This part carries six magnets on a small rotor, closes their magnetic circuit behind them, and passes their torque to a shaft. Zero is the inner floor of the cup that encloses it.

- Shaft: 316L, Ø4.98, with a shoulder at 27.1.
- Cross pin: 2 mm, 8 long, through the shaft at 24.1.
- Magnets: six, 60° apart, 21 long, from 0.1 to 21.1. Each has a flat foot 3.7 wide, 3.35 from the axis.
- Cup bore: 10.96.
- Torque: 0.57 Nm at most.
- Surroundings: sealed in dry air, baked at 250 °C.
- Needed: 300 a year.

The flux has to return behind the magnets, so the hub must be magnetic. I choose 430 stainless, which needs no plating.

It starts as Ø8 bright bar, reamed to 5. A hexagon 6.6 across flats is milled over the first 21.1 mm, and the piece is then cut off. The flats are 3.8 wide, take the magnets' feet, and leave 0.05 for the glue. They run out at the open end, so the cutter has a free path. The wall is 0.8 at the middle of a flat.

The last 5.6 mm stays round at Ø8, which matches the pin's length and gives it 1.5 mm of wall on each side. 316L grows more than 430: about 0.007 on the diameter in the bake, inside the 0.02 clearance. At 26.7 long the hub also has 0.4 of free length in its pocket.

CAD program (FreeCAD, mm):

```python
"""Hub. The cup's inner floor is at Z = 8.9."""

import math

import FreeCAD as App
import Part
from FreeCAD import Vector

EDGE = 0.3
POLES, MAGNET_L, MAGNET_Z, MAGNET_PLAY = 6, 21, 9, 0.1
HUB_BORE, HUB_D, HUB_AF, HUB_TOP, PIN_D, PIN_Z = 5, 8, 6.6, 35.7, 2, 33
FLATS_L = MAGNET_L + MAGNET_PLAY

# Flats for the magnets, with the round head above them
corner_r = HUB_AF / 2 / math.cos(math.pi / POLES)
angles = [(2 * i + 1) * math.pi / POLES for i in range(POLES)]
corners = [Vector(corner_r * math.cos(a), corner_r * math.sin(a), MAGNET_Z) for a in angles]
flats = Part.Face(Part.makePolygon(corners + corners[:1])).extrude(Vector(0, 0, FLATS_L))
head_z = MAGNET_Z + FLATS_L
head = Part.makeCylinder(HUB_D / 2, HUB_TOP - head_z, Vector(0, 0, head_z))
hub = flats.fuse(head).removeSplitter()

# Bore along Z and pin hole along Y
hub = hub.cut(Part.makeCylinder(HUB_BORE / 2, HUB_TOP, Vector(0, 0, MAGNET_Z - 1)))
hub = hub.cut(Part.makeCylinder(PIN_D / 2, 2 * HUB_D, Vector(0, -HUB_D, PIN_Z), Vector(0, 1, 0)))

# Chamfer the top rim of the bore
rim = [e for e in hub.Edges
       if isinstance(e.Curve, Part.Circle)
       and abs(e.Curve.Radius - HUB_BORE / 2) < 1e-3
       and abs(e.Curve.Center.z - HUB_TOP) < 1e-3]
hub = hub.makeChamfer(EDGE, rim)

result = hub
Part.show(result)
```
